At the end of each front arm of a drone, this part shields the speed controller and the lower half of the motor from rain and knocks, and shows the pilot the nose in yellow; thrust bypasses it. From the motor's axis and the arm's centreline (z = 0), the motor's 87 mm bell spins from z = 11 up to 33, the 38 mm arm tube ends 48 mm inboard, a support inside takes an M3 screw from below at 56 mm inboard, and the 46 x 26 mm controller hangs down to z = -11 with plugs and cables beside it. A removable cover, 68 mm across and 1.2 mm thick, closes the bottom with three 2.2 mm thread-forming screws on a 60 mm circle; 200 are needed a year.

The body is 102 mm across and 44 mm deep, which leaves about 10 mm under the controller. It has two mouths, both narrower than its 99.6 mm inside, so a mould would need a collapsing core. At 200 a year it is printed in PA12 and painted yellow.

The upper mouth is 90 mm, 1.5 mm clear of the spinning bell all round. The lower one is 68.5 mm and takes the cover flush. Three lugs reach in from the wall above it, 7 mm deep, with 1.75 mm holes in which the 2.2 mm screws form their threads.

With no thrust to carry, the wall is 1.2 mm. A neck blends from a 40.4 mm circle on the arm into the body and slips over the tube with a 38.3 mm bore. One M3 screw through its underside, with a flat seat for the head, holds the pod and keeps it from turning.

CAD program (build123d, mm):

```python
"""Yellow pod."""

from build123d import *

TUBE_D = 38
POD_R, POD_TOP, POD_BOTTOM, POD_SHOULDER, POD_CORNER, POD_MOUTH = 51, 22, -22, 5, 16, 45
POD_WALL = 1.2
POD_NECK = ((-74, 40.4, 40.4), (-65, 41.6, 40.8), (-56, 46, 41.4), (-47, 55, 42), (-38, 68, 42.4))  # place, width, height
NECK_SCREW_AT = -56
NECK_SCREW_Z = -20.5
COVER_D, COVER_SCREWS, LUG_D, LUG_H = 68, 60, 6.4, 7
M3_HOLE = 3.4
UP = (Align.CENTER, Align.CENTER, Align.MIN)
DOWN = (Align.CENTER, Align.CENTER, Align.MAX)


def pod_section(wall):
    with BuildSketch(Plane.XZ) as section:
        with Locations((0, POD_BOTTOM + wall)):
            Rectangle(POD_R - wall, POD_TOP - POD_BOTTOM - 2 * wall, align=(Align.MIN, Align.MIN))
        fillet(section.vertices().group_by(Axis.Y)[0].sort_by(Axis.X)[-1], POD_CORNER - wall)
        fillet(section.vertices().group_by(Axis.Y)[-1].sort_by(Axis.X)[-1], POD_SHOULDER - wall)
    return section.sketch


with BuildPart() as pod:
    for x, w, h in POD_NECK:
        with BuildSketch(Plane.YZ.offset(x)):
            Ellipse(w / 2, h / 2)
    loft()
    revolve(pod_section(0))
    revolve(pod_section(POD_WALL), mode=Mode.SUBTRACT)
    Cylinder(POD_MOUTH, POD_R, align=UP, mode=Mode.SUBTRACT)
    Cylinder(COVER_D / 2 + 0.25, POD_R, align=DOWN, mode=Mode.SUBTRACT)
    with BuildSketch(Plane.YZ):
        Circle(TUBE_D / 2 + 0.15)
    extrude(amount=-2 * POD_R, mode=Mode.SUBTRACT)
    with BuildPart(mode=Mode.PRIVATE) as lugs:
        with BuildSketch(Plane.XY.offset(POD_BOTTOM + POD_WALL)):
            with PolarLocations(COVER_SCREWS / 2 + 10, 3):
                SlotCenterToCenter(20, LUG_D)
            with PolarLocations(COVER_SCREWS / 2, 3):
                Circle(1.75 / 2, mode=Mode.SUBTRACT)
        extrude(amount=LUG_H)
        revolve(pod_section(POD_WALL / 2), mode=Mode.INTERSECT)
    add(lugs.part)
    with Locations((NECK_SCREW_AT, 0, NECK_SCREW_Z)):
        Cylinder(M3_HOLE / 2, 6, mode=Mode.SUBTRACT)
        Cylinder(3.3, 2, align=DOWN, mode=Mode.SUBTRACT)

result = pod.part
```
